Design the corner post that carries the top frame of a wafer tool, about 10 N, on the operator's side, where its outer face must wipe clean. Heights are from its foot: on the front face a side beam, 40 wide and 80 high, holds two M8 button screws on the centre line, 20 and 60 mm up, their heads 14 mm across and standing 4.5 to 8.9 mm off the beam, and the post is lowered over them and must let a 5 mm key reach them from behind; on the rear face sit a low rail, 16 mm high with an M6 thread in its end 8 mm up, and a sill from 40 to 80 mm whose M6 screw arrives 72 mm up. A top beam lies on it at 410 mm, held by an M8 screw on the post's axis, a strip for an 8 mm groove covers the side toward the mechanism, and a 40 mm square cap with a peg for a 6.8 mm bore closes the foot; 20 a year.

With 10 N to carry, the joints decide this post, not strength. A 410 mm length of 40 x 40 profile in 6063-T6 brings grooves and a core hole with it, and leaves only sawing, drilling, tapping and one slot to do.

The front groove is closed by a 2 mm skin. I open it for the lowest 66 mm, so that the post slides over the beam's two screws; the upper shank ends at 64 mm. Two 7 mm cross holes let the key through to their heads.

The low rail's screw crosses the post 8 mm up. Its 11 mm counterbore is 13 mm deep, down to the groove's floor. A 3.3 mm button head there stays 0.8 mm clear of the M8 heads that slide past it.

The rear groove takes the sill's slot nut wherever the sill needs it, and the inner one takes the strip. The core is tapped M8 at the top, 17.5 mm deep, and left plain at the foot for the cap. The operator's side stays skinned.

The part in OpenSCAD (millimetres):

```openscad
// Near front post.

$fn = 96;
eps = 0.01;

THREAD_PITCH = 1.25;  // M8
TAP_DRILL = 6.8;      // M8
CLEARANCE_DRILL = 6.6;  // M6
COUNTERBORE = 11;       // M6
HEIGHT = 450;
CELL = 40;
EDGE_R = 0.8;
SKIN = 2;
HALF_CELL = CELL / 2;
GROOVE = 8.4;
LIP = 4.5;
GROOVE_INSIDE = 18;
GROOVE_KNEE = 8.5;
GROOVE_FLOOR = 10;
GROOVE_DEPTH = 13;
CORNER_VOID = 7;
FOOT_H = 5;
BASE_Z = FOOT_H;
FLOOR_Z = BASE_Z + CELL;
DECK_Z = BASE_Z + 2 * CELL;
TOP_Z = BASE_Z + HEIGHT;
LINTEL_Z = TOP_Z - CELL;
LOW_GROOVE_Z = FLOOR_Z - HALF_CELL;
HIGH_GROOVE_Z = DECK_Z - HALF_CELL;
LOW_RAIL_H = 16;
LOW_RAIL_Z = BASE_Z + LOW_RAIL_H / 2;
KEY_HOLE_D = 7;
OPENED_L = 66;  // of a front post's groove, behind the side beam

POST_SCREW_D = 8;
POST_SCREW_L = 20;

// The thread runs a pitch and a half past the screw's tip, to the next half millimetre.
thread_depth = ceil(2 * (POST_SCREW_L - LIP + 1.5 * THREAD_PITCH)) / 2;
post_length = LINTEL_Z - BASE_Z;

// A hole along x, at a height above the post's foot.
module drill(z, d, start, end) {
    translate([start, 0, z])
        rotate([0, 90, 0])
            cylinder(d = d, h = end - start);
}

module groove(mouth) {
    floor_u = HALF_CELL - GROOVE_DEPTH;
    knee = HALF_CELL - GROOVE_KNEE;
    side = GROOVE_INSIDE / 2;
    half = [
        [floor_u, GROOVE_FLOOR / 2],
        [knee, side],
        [HALF_CELL - LIP, side],
        [HALF_CELL - LIP, GROOVE / 2],
        [mouth, GROOVE / 2]
    ];
    polygon(concat(
        [for (p = half) [p[0], -p[1]]],
        [for (i = [len(half) - 1 : -1 : 0]) half[i]]
    ));
}

// A 40 mm profile. Grooves are open on the faces at 0 and 90 degrees from +x, and skinned over on the others.
module profile_section() {
    void_at = HALF_CELL - SKIN - CORNER_VOID / 2;
    difference() {
        offset(r = EDGE_R)
            square(CELL - 2 * EDGE_R, center = true);
        circle(d = TAP_DRILL);
        for (x = [-void_at, void_at], y = [-void_at, void_at])
            translate([x, y])
                square(CORNER_VOID, center = true);
        for (angle = [0, 90])
            rotate(angle) groove(HALF_CELL + eps);
        for (angle = [180, 270])
            rotate(angle) groove(HALF_CELL - SKIN);
    }
}

module post() {
    rail_z = LOW_RAIL_Z - BASE_Z;
    seat_x = GROOVE_DEPTH - HALF_CELL;
    difference() {
        linear_extrude(post_length)
            profile_section();
        // thread for the lintel's screw
        translate([0, 0, post_length - thread_depth])
            cylinder(d = POST_SCREW_D, h = thread_depth + eps);
        // counterbored hole for the low rail's screw
        drill(rail_z, CLEARANCE_DRILL, seat_x - eps, HALF_CELL + eps);
        drill(rail_z, COUNTERBORE, -HALF_CELL - eps, seat_x);
    }
}

// Its groove is opened at the foot and slides over the side beam's button heads; the key reaches them through the cross holes.
module front_post() {
    slot_end = OPENED_L - GROOVE / 2;
    difference() {
        post();
        translate([-HALF_CELL - eps, 0, 0])
            rotate([90, 0, 90])
                linear_extrude(SKIN + 2 * eps) {
                    translate([-GROOVE / 2, -eps])
                        square([GROOVE, slot_end + eps]);
                    translate([0, slot_end])
                        circle(d = GROOVE);
                }
        for (z = [LOW_GROOVE_Z, HIGH_GROOVE_Z])
            drill(z - BASE_Z, KEY_HOLE_D, LIP - HALF_CELL, HALF_CELL + eps);
    }
}

front_post();
```
